Two circuit boards in a 54 V supply lie one above the other, 17.2 mm apart face to face, and two of these parts carry the output current between them, 19 A out in one and back in the other. Each board is 1.6 mm thick and offers each part three plated 2.1 mm holes in a row along the module, 3.5 mm apart. The parts also set the boards' distance during soldering. When the module is plugged in, 80 N acts along the row of holes, 23.3 mm above the lower board; two spacers share it, so count on 20 N here. The yearly need is 40,000.

Current and force both favour a flat copper plate on edge to the push. I pierce and blank it from 1 mm copper in one stroke, tumble it and tin it for soldering.

The body is 10 mm wide and 17.2 mm high, and its shoulders rest on both boards and set the distance. At each end three legs, 1.5 mm wide, pass through the board and stand out 1.4 mm for the solder. Their diagonal is 1.8 mm, in 2.1 mm holes. The leg tips are rounded 0.5 mm.

The legs are the narrowest path: 3 x 1.5 x 1 = 4.5 mm², or 4.2 A/mm², which is mild over so short a length.

The push bends the foot with 20 x 23.3 = 466 N·mm. The outer legs, 7 mm apart, take it as 67 N each, or 44 MPa. The body also has a 3 mm hole at its centre, where 7 mm² remain.

The model, in CadQuery:

```python
"""Bus bar."""

import cadquery as cq

HEIGHT = 41.2
SHEET, COVER_T = 1, 0.8
M3 = 3
PCB = 1.6
STANDOFF_H = 5
SPACER_H = 15
BOARD_Z = STANDOFF_H + PCB
OUT_Z = HEIGHT - COVER_T - SPACER_H
STACK_H = OUT_Z - PCB - BOARD_Z
TAIL = 1.4
BAR_W, BAR_LEG, BAR_PITCH = 10, 1.5, 3.5
BAR_PINS = [(BAR_PITCH * k, 0) for k in (-1, 0, 1)]

bar = (
    cq.Workplane("XZ", origin=(0, 0, STACK_H / 2))
    .rect(BAR_W, STACK_H)
    .extrude(SHEET / 2, both=True)
    .pushPoints(BAR_PINS)
    .rect(BAR_LEG, STACK_H + 2 * (PCB + TAIL))
    .extrude(SHEET / 2, both=True)
    .edges("|Y")
    .edges("<Z or >Z")
    .fillet(0.5)
    .pushPoints([(0, 0)])
    .circle(M3 / 2)
    .cutBlind(SHEET, both=True)
)

result = bar
```
